- Upright pivot pin that joins the front wheel's fork to the frame of a 535 kg sweeper, and takes the steering torque.
- Datum: underside of the fork's steel crown, 316 mm above the ground; up is positive.
- Crown: 12 thick, with a 45.3 hole. The pin never comes out of it.
- Lower lip seal, 45 bore: from 24 to 31.
- Two taper roller bearings, 30 bore. Inner rings 16 wide, with their backs at 36 and 139; they must not creep.
- Steering gear, 30 bore, from 139 to 179, with a key 8 x 7 x 36. It slides on. A washer and an M10 screw above it clamp gear and bearings, and a shim on the pin's end sets the preload.
- Side load at the ground: 1,400 N. Steering: 70 N m, 140 at peak.
- One per machine, 300 a year.

The side load bends the pin most at the lower bearing, about 355 mm above the ground: 1,400 × 355 = 497 N m. On the 30 mm section that is 188 MPa. S355 carries it with a factor of 1.8, and it can be welded into the crown, which is why I don't reach for a harder steel.

The foot is 45 mm across. It fills the crown's hole, gives the seal its running surface and ends in a shoulder for the lower ring. The bending peaks just at the corner between that shoulder and the seat. The factor of 1.8 is against yielding and counts no notch, and in a sharp corner a crack can start as the side load changes from left to right. So the corner has a radius of 0.8 mm, which still clears the ring's own corner of 1 mm. The radius alone doesn't make the pin last at full load: the corner still sees about 1.9 × 188 = 357 MPa, and S355 bears only about 190 MPa from side to side without end. That allows some 700 N at every turn, and 1,400 N only now and then. The brief doesn't say how often the full load comes, so the side load has to be measured on a laden machine first. If it often passes 700 N, the pin needs thicker seats and larger bearings.

Both bearing seats are ground to 30.012 mm for a press fit. Between them the pin drops to 29.6 mm, so the lower ring, once pressed past the upper seat, runs free until it reaches its own. The gear's seat is 29.985 mm and slides.

I turn the pin from bar, then mill a closed keyway 4 mm deep. The pin ends at 178.5 mm, half a millimetre below the gear's top, which leaves room for the shim.

The part in build123d (millimetres):

```python
"""Kingpin. z = 0 is the ground; the crown's underside, from which the brief measures, is at z = 316."""

import math
from build123d import *

CUT = Mode.SUBTRACT
UP = (0, 0, 1)
AHEAD = (0, 1, 0)
RIGHT = (1, 0, 0)
PITCH = {3: 0.5, 4: 0.7, 5: 0.8, 6: 1, 8: 1.25, 10: 1.5}


def across(axis, at):
    return {"X": Plane.YZ.offset(at), "Y": Plane.XZ.offset(-at), "Z": Plane.XY.offset(at)}[axis]


def shape(*corners):
    """A face through corners (u, v) or (u, v, radius)."""
    points, turns = [Vector(c[:2]) for c in corners], []
    for k, (p, corner) in enumerate(zip(points, corners)):
        r = corner[2] if len(corner) > 2 else 0
        a, b = (points[k - 1] - p).normalized(), (points[(k + 1) % len(points)] - p).normalized()
        half = math.radians(a.get_angle(b)) / 2
        turns.append([p + a * (r / math.tan(half)), p + (a + b).normalized() * (r / math.sin(half) - r), p + b * (r / math.tan(half))] if r > 0 else [p])
    edges = []
    for turn, following in zip(turns, turns[1:] + turns[:1]):
        if len(turn) == 3:
            edges.append(Edge.make_three_point_arc(*turn))
        if (following[0] - turn[-1]).length > 1e-6:
            edges.append(Edge.make_line(turn[-1], following[0]))
    return Face(Wire(edges))


def rect(u0, u1, v0, v1, r=0):
    return shape((u0, v0, r), (u1, v0, r), (u1, v1, r), (u0, v1, r))


def slab(axis, a, b, face, mode=Mode.ADD):
    """Extrudes a sketch from a to b along an axis."""
    extrude(across(axis, min(a, b)) * face, abs(b - a), dir={"X": RIGHT, "Y": AHEAD, "Z": UP}[axis], mode=mode)


def turned(*profile, mode=Mode.ADD):
    """Revolves corners (diameter, z) or (diameter, z, radius) about z."""
    revolve(Plane.XZ * shape(*[(p[0] / 2, *p[1:]) for p in profile]), Axis.Z, mode=mode)


GEAR_Z = (470, 495)


def tapped_end(z, way, d, depth):
    """A tapped hole on the axis, going in from z; the drill runs on past the thread."""
    core, tip = round(d - PITCH[d], 1), depth + 4 * PITCH[d]
    turned((0, z), (d, z), (d, z + way * depth), (core, z + way * depth), (core, z + way * tip), (0, z + way * (tip + 0.3 * core)), mode=CUT)


KEY_DEPTH = {6: 3.5, 8: 4}
END_THREAD = 22
CROWN_Z = 316
TAPER = (30, 62, 17.25)  # 30206
KING_SEATS = (352, 455)  # backs of the two inner rings
KING_D, KING_WAIST, KING_GEAR_D = TAPER[0] + 0.012, TAPER[0] - 0.4, TAPER[0] - 0.015  # both inner rings are pressed on ground m5 seats; the gear slides on
KING_RELIEF = [(KING_D, KING_SEATS[0] + 18), (KING_WAIST, KING_SEATS[0] + 21), (KING_WAIST, KING_SEATS[1] - 22), (KING_D, KING_SEATS[1] - 19)]
KING_CORNER = 0.8  # radius between foot and lower seat, where the bending peaks; it clears the ring's own corner of 1
KINGPIN = [(43, CROWN_Z), (45, CROWN_Z + 1), (45, KING_SEATS[0] - 1.5), (43, KING_SEATS[0]), (KING_D, KING_SEATS[0], KING_CORNER), *KING_RELIEF, (KING_D, KING_SEATS[1] - 1),
           (KING_GEAR_D, KING_SEATS[1]), (KING_GEAR_D, GEAR_Z[1] - 1.5), (28, GEAR_Z[1] - 0.5)]
KING_KEY, KING_KEY_Z = (8, 7, 36), (KING_SEATS[1] + GEAR_Z[1] - 1) / 2  # DIN 6885

w, _, length = KING_KEY
with BuildPart() as pin:
    turned((0, CROWN_Z), *KINGPIN, (0, KINGPIN[-1][1]))
    tapped_end(KINGPIN[-1][1], -1, 10, END_THREAD)
    slab("X", TAPER[0] / 2 - KEY_DEPTH[w], 20, rect(-w / 2, w / 2, KING_KEY_Z - length / 2, KING_KEY_Z + length / 2, w / 2), CUT)

result = pin.part
```
